This panel fills a 97.2 × 45.2 mm recess, with a small tongue at the rear, in a pool cleaner's deck of 520 mm crown radius; it rests on a ledge 2.4 mm down, and it roofs a dry room that sees 0.3 bar of chlorinated water. From the recess's centre, with x to the left and y aft, it carries a push button at x 25 (24 mm head, groove 14.6 mm across and 1.3 mm wide), three 7.5 × 3.2 mm lenses at x −28.5 and y −10, 0 and 10, an M12 charging socket with 11 mm flats at y 5.5, its cap's 2.6 mm anchor at y 21.5, and a circuit board whose top lies 14.4 mm below the deck, held at (−15, 8.5) and (10, −9.5). A cup closes the room from below through an 85.6 × 37.6 mm opening, the deck has screw holes at x ±40.5, y −14.5, and 30,000 panels are needed a year.

Everything electrical in the deck hangs from one moulding, so it can be wired and sealed before it meets the deck. I use PC-ABS, which is tough and welds to a cup of the same plastic. A skirt of 85 × 37 mm drops through the opening and ends in a 1.5 mm step for that weld.

The roof follows the crown at 2.4 mm. Over the 32 mm between the skirt's walls, 0.3 bar gives about 4 MPa.

A pad thickens the button's lip to 1.6 mm, so the 1.3 mm groove squeezes it and seals. Another pad backs the lenses. The socket gets a 16 mm boss and a hole with flats, so it cannot turn under its nut. The cap's anchor stands outside the skirt, where its hole cannot leak into the room. Two bosses carry the board, and two screws hold the panel.

CAD program (CadQuery, mm):

```python
"""Control panel. The recess's centre lies at x = 0, y = -68.5, and the deck's top at z = 207; x points left, y aft and z up."""

import math
import cadquery as cq

DRAFT, LEAST = 1, 0.6  # degrees: usual, and on ribs, bores and deep cores
SIDES = (1, -1)  # left, right
PILOT = {2.2: 1.7, 2.9: 2.3, 3.5: 2.7, 4.2: 3.3}  # cored holes for thread-forming screws
CLEAR = {2.2: 2.5, 2.9: 3.2, 3: 3.4, 3.5: 3.9, 4.2: 4.6}
DECK_Z, CROWN_R, DROOP_Y = 207, 520, -10  # the deck is crowned across, and falls away behind DROOP_Y
PANEL_Y, PANEL, PANEL_T = -68.5, (97, 45), 2.4
PANEL_SCREW = (40.5, -83)
BUTTON, BUTTON_D, BUTTON_SEAT, BUTTON_HOLE = (25, PANEL_Y), 24, 204.2, 14
LAMP_X, LAMP_SEAT = -28.5, 202.4
LAMPS = [(LAMP_X, PANEL_Y + step) for step in (-10, 0, 10)]
SOCKET_Y, SOCKET_SEAT, SOCKET_BOSS = -63, 206.5, 4.2  # a 14 mm tube spanner has room round its nut
CAP_PLAN, TETHER_AT, TETHER_D = [(5, -9, 2), (9.5, -5, 3), (9.5, 1, 3), (12.5, 5, 2), (12.5, 10.5, 2.5)], 16, 2.6  # the cap, and its anchor behind the sealed cup
POD, POD_Z = (85, 37), (176, 197)  # the sealed cup under the panel
PANEL_BOARD_Z = 191
PANEL_BOARD_SCREWS = [(-15, -60), (10, -78)]
BOARD_T = 1.6


def slope(degrees):
    return math.tan(math.radians(degrees))


def corners(points):
    """Each corner (x, y, radius) of a closed outline, with the unit vectors to the corner before and after it."""
    spots = [cq.Vector(p[0], p[1]) for p in points]
    for k, p in enumerate(points):
        yield spots[k], (spots[k - 1] - spots[k]).normalized(), (spots[(k + 1) % len(spots)] - spots[k]).normalized(), p[2]


def wire(points, z):
    """The closed outline through these corners, each rounded to its radius."""
    path = cq.Workplane("XY", origin=(0, 0, z))
    for k, (at, back, on, radius) in enumerate(corners(points)):
        half = back.getAngle(on) / 2
        run = radius / math.tan(half)
        first, last = at + back * run, at + on * run
        middle = at + (back + on).normalized() * (radius / math.sin(half) - radius)
        path = path.lineTo(first.x, first.y) if k else path.moveTo(first.x, first.y)
        path = path.threePointArc((middle.x, middle.y), (last.x, last.y))
    return path.close().val()


def inset(points, by):
    """The same outline drawn smaller all round."""
    hand = math.copysign(1, sum(a[0] * b[1] - a[1] * b[0] for a, b in zip(points, points[1:] + points[:1])))
    moved = []
    for at, back, on, radius in corners(points):
        before, after = cq.Vector(back.y, -back.x) * hand, cq.Vector(-on.y, on.x) * hand
        to = at + (before + after) * (by / (1 + before.dot(after)))
        convex = math.copysign(1, on.cross(back).z * hand)
        moved.append((to.x, to.y, max(radius - by * convex, 0.4)))
    return moved


def both(points):
    """A whole outline from its half at +x."""
    return list(points) + [(-x, y, radius) for x, y, radius in reversed(points)]


def oblong(x, y, long, wide, radius):
    return [(x + a * long / 2, y + b * wide / 2, radius) for a, b in ((1, -1), (1, 1), (-1, 1), (-1, -1))]


def drafted(points, z0, z1, draft=DRAFT):
    """A prism that has this outline at z0 and narrows by the draft toward z1."""
    end = inset(points, abs(z1 - z0) * slope(draft))
    return cq.Workplane(obj=cq.Solid.makeLoft([wire(points, z0), wire(end, z1)], True))


def peg(x, y, d, z0, z1, draft=DRAFT):
    """A boss or core pin: d across at z0, narrowing by the draft toward z1 above it."""
    high, foot = z1 - z0, cq.Vector(x, y, z0)
    if not draft:
        return cq.Workplane(obj=cq.Solid.makeCylinder(d / 2, high, foot))
    return cq.Workplane(obj=cq.Solid.makeCone(d / 2, d / 2 - high * slope(draft), high, foot))


def crown(t=0.0):
    """All that lies under the deck's top, ahead of DROOP_Y."""
    top, edge = DECK_Z - t, DECK_Z - t - CROWN_R + math.sqrt(CROWN_R ** 2 - 130 ** 2)
    return (
        cq.Workplane("XZ", origin=(0, DROOP_Y, 0))
        .moveTo(-130, edge)
        .threePointArc((0, top), (130, edge))
        .lineTo(130, 60)
        .lineTo(-130, 60)
        .close()
        .extrude(200)
    )


def deck_z(x):
    return DECK_Z - x * x / (2 * CROWN_R)


def panel_plan():
    half, front, rear = PANEL[0] / 2, PANEL_Y - PANEL[1] / 2, PANEL_Y + PANEL[1] / 2
    return both([(half, front, 8), (half, rear, 8), (14, rear, 2), (11, rear + 2.5, 3)])


def pod_plan(by=0.0):
    return inset(oblong(0, PANEL_Y, *POD, POD[1] / 2 - 0.5), -by)


PANEL_HEAD = round(deck_z(PANEL_SCREW[0]) - 0.6, 1)


def lamp_plan(x, y, by=0.0):
    return inset(oblong(x, y, 7.5, 3.2, 1.5), -by)


def make_panel():
    panel = drafted(panel_plan(), 202, 208).intersect(crown().cut(crown(PANEL_T)))

    # skirt with a step for the cup's weld, pads for button, lamps and socket, bosses for the board
    skirt = (
        drafted(pod_plan(), 206, POD_Z[1])
        .union(drafted(pod_plan(-1.22), POD_Z[1], POD_Z[1] - 1.5))
        .cut(drafted(pod_plan(-2.4), 206, POD_Z[1] - 2, -DRAFT))
        .intersect(crown(1))
    )
    button_pad = peg(*BUTTON, BUTTON_D + 8.6, BUTTON_SEAT - 1.6, 206, -DRAFT).intersect(crown(1))
    lamp_pad = drafted(oblong(LAMP_X, PANEL_Y, 13, 28, 5), LAMP_SEAT, 206, -DRAFT).intersect(crown(1))
    panel = (
        panel.union(skirt)
        .union(button_pad)
        .union(lamp_pad)
        .union(peg(0, SOCKET_Y, 16, SOCKET_SEAT - SOCKET_BOSS, 206, -DRAFT))
    )
    for x, y in PANEL_BOARD_SCREWS:
        panel = panel.union(peg(x, y, 5, PANEL_BOARD_Z + BOARD_T, 205.3, -DRAFT))
    for x, y in PANEL_BOARD_SCREWS:  # the cored holes are wider in stiff plastics
        panel = panel.cut(peg(x, y, PILOT[2.2] + 0.08 * 2.2, PANEL_BOARD_Z + BOARD_T, 204, LEAST))

    panel = panel.cut(peg(*BUTTON, BUTTON_D + 2.6, BUTTON_SEAT, 208, -15)).cut(peg(*BUTTON, BUTTON_HOLE, 200, 208, 0))

    panel = panel.cut(drafted(oblong(LAMP_X, PANEL_Y, 10, 27, 2), 204, 208, -5).cut(crown(0.6)))
    for x, y in LAMPS:
        panel = panel.cut(drafted(lamp_plan(x, y, 0.05), 208, 201, -LEAST))

    # the bed of the cap and its strap, and the hole for its anchor
    for bed in (
        drafted(inset(both(CAP_PLAN), -0.4), SOCKET_SEAT, 208, -5),
        drafted(oblong(0, TETHER_AT - 2, 8.8, 9.8, 2), SOCKET_SEAT, 208, -5),
        peg(0, TETHER_AT, TETHER_D, 200, 208, 0),
    ):
        panel = panel.cut(bed.translate((0, SOCKET_Y, 0)))

    # for an M12 DC socket with flats
    flats = cq.Workplane("XY", origin=(0, SOCKET_Y, 200)).rect(14, 11.2).extrude(8)
    panel = panel.cut(peg(0, SOCKET_Y, 12.2, 200, 208, 0).intersect(flats))

    for side in SIDES:
        x, y = side * PANEL_SCREW[0], PANEL_SCREW[1]
        panel = panel.cut(peg(x, y, CLEAR[2.9], 200, 208, 0)).cut(peg(x, y, 6, PANEL_HEAD, 208, -5))
    return panel


result = make_panel()
```
